- Braces an upright 6 mm plate on a mower's deck, from which an alternator hangs sideways. One rib stands ahead of the alternator and one behind it.
- Datum: the corner between upright and deck. The rear rib stands on flat 6 mm plate, the front one on the arch of the rotor's hood, 3 mm sheet that falls 2.9 mm toward the front across the rib's thickness.
- The alternator weighs 5 kg. Its axis is 83 to 97 mm above the ribs' feet, and its mass is centred about 65 mm from the upright.
- It is 124 mm across and slides ±22 mm fore and aft. The ribs' facing sides stand 176 mm apart.
- The deck offers 112 mm of depth from the upright.
- Load: shocks of 5 g, 250 N at 65 mm, together 16 N·m on both ribs. Engine vibration.
- Same piece in both places; 600 a year.

Strength is no issue here: 8 N·m on a foot 100 mm deep and 6 mm thick gives less than 1 MPa. What counts is that the upright does not shake, so the rib is made deep and tall.

It is a triangle 100 mm deep and 125 mm high. It reaches above the alternator's axis at both feet and stays inside the deck's 112 mm. The two free corners are cut to 8 mm wide, so that the welds do not end on a sharp point.

A plain flat piece of 6 mm mild steel has no left or right, so one laser-cut part serves both places. It is welded along both straight edges. On the hood the square foot touches only along its rear edge and stands 2.9 mm open in front; the weld on that side must fill the gap. With the ribs 176 mm apart, the alternator keeps 4 mm to each at the ends of its slide.

The part in build123d (millimetres):

```python
"""Bracket rib. One each side of the alternator."""

from math import acos, sin, tan
from build123d import *

HEAVY = 6
RIB_W = 100
RIB_H = 125


def outline(*corners):
    """A face through corners (x, y) or (x, y, radius)."""
    points, runs = [Vector(c[0], c[1]) for c in corners], []
    for k, (corner, here) in enumerate(zip(corners, points)):
        if len(corner) < 3:
            runs.append((here, None, here))
            continue
        back, on = (points[k - 1] - here).normalized(), (points[(k + 1) % len(points)] - here).normalized()
        half, r = acos(back.dot(on)) / 2, corner[2]
        runs.append((here + back * (r / tan(half)), here + (back + on).normalized() * (r / sin(half) - r), here + on * (r / tan(half))))
    edges = []
    for (start, middle, end), following in zip(runs, runs[1:] + runs[:1]):
        if middle is not None:
            edges.append(Edge.make_three_point_arc(start, middle, end))
        if (following[0] - end).length > 1e-6:
            edges.append(Edge.make_line(end, following[0]))
    face = Face(Wire(edges))
    return face if face.normal_at().Z > 0 else -face


with BuildPart() as rib:
    extrude(outline((0, 0), (RIB_W, 0), (RIB_W, 8), (8, RIB_H), (0, RIB_H)), HEAVY)

result = rib.part
```
